- Locks the fixed half of a motor's angle sensor, after a fitter has turned it to its zero.
- Sensor: rim 56 mm in diameter. Its back face is the datum.
- Housing boss round it: 73 mm across, 0.2 mm below the datum, with three M4 threads on a 32 mm radius, 120° apart.
- Two 3 mm holes in the sensor's back, 21 mm from the axis, take a pin spanner. They must stay open while the screws are tightened.
- The shaft's nut, 25 mm across, and the sensor's leads come out through the middle.
- Holds 165 g against a robot's vibration, in a dry, closed chamber.
- 3,000 a year.

A flat ring does the whole job, so it is laser-cut from 1.52 mm galvanised sheet and tumbled. It needs no bend and no paint in a dry chamber.

The bore is 48 mm. That lays 4 mm of the ring on the sensor's rim all round, and leaves 1.5 mm beside the spanner holes, so the fitter can hold the zero while tightening. The nut and the leads pass through it too.

The rim stands 0.2 mm proud of the boss. The ring therefore touches the rim first, and the screws bend it down and press the sensor into its seat. The 4.5 mm holes lie on the 32 mm radius, only 4 mm outside the rim's edge, so the sheet bends over a short span and presses firmly. The outside is 75 mm, 1 mm over the boss all round.

The part in build123d (millimetres):

```python
"""Resolver clamp."""

import math
from build123d import *

CLEARANCE = {4: 4.5, 5: 5.5, 6: 6.6, 8: 9}
BOSS_D = 73
CLAMP_T = 1.52
CLAMP_BORE = 48
CLAMP_CIRCLE_R = 32
CLAMP_ANGLES = (90, 210, 330)


def turn(point, angle):
    """The point (x, y), turned about the axis."""
    c, s = math.cos(math.radians(angle)), math.sin(math.radians(angle))
    return (point[0] * c - point[1] * s, point[0] * s + point[1] * c)


CLAMP_SCREWS = [turn((CLAMP_CIRCLE_R, 0), a) for a in CLAMP_ANGLES]
UP = (Align.CENTER, Align.CENTER, Align.MIN)


def bores(d, z0, z1, places):
    """Round bars from z0 to z1 at each place, to be cut out as holes."""
    return [Solid.make_cylinder(d / 2, z1 - z0, Plane((x, y, z0))) for x, y in places]


def tube(outer, inner, length):
    with BuildPart() as ring:
        Cylinder(outer / 2, length, align=UP)
        Cylinder(inner / 2, length, align=UP, mode=Mode.SUBTRACT)
    return ring.part


with BuildPart() as clamp:
    add(tube(BOSS_D + 2, CLAMP_BORE, CLAMP_T))
    add(bores(CLEARANCE[4], 0, CLAMP_T, CLAMP_SCREWS), mode=Mode.SUBTRACT)

result = clamp.part
```
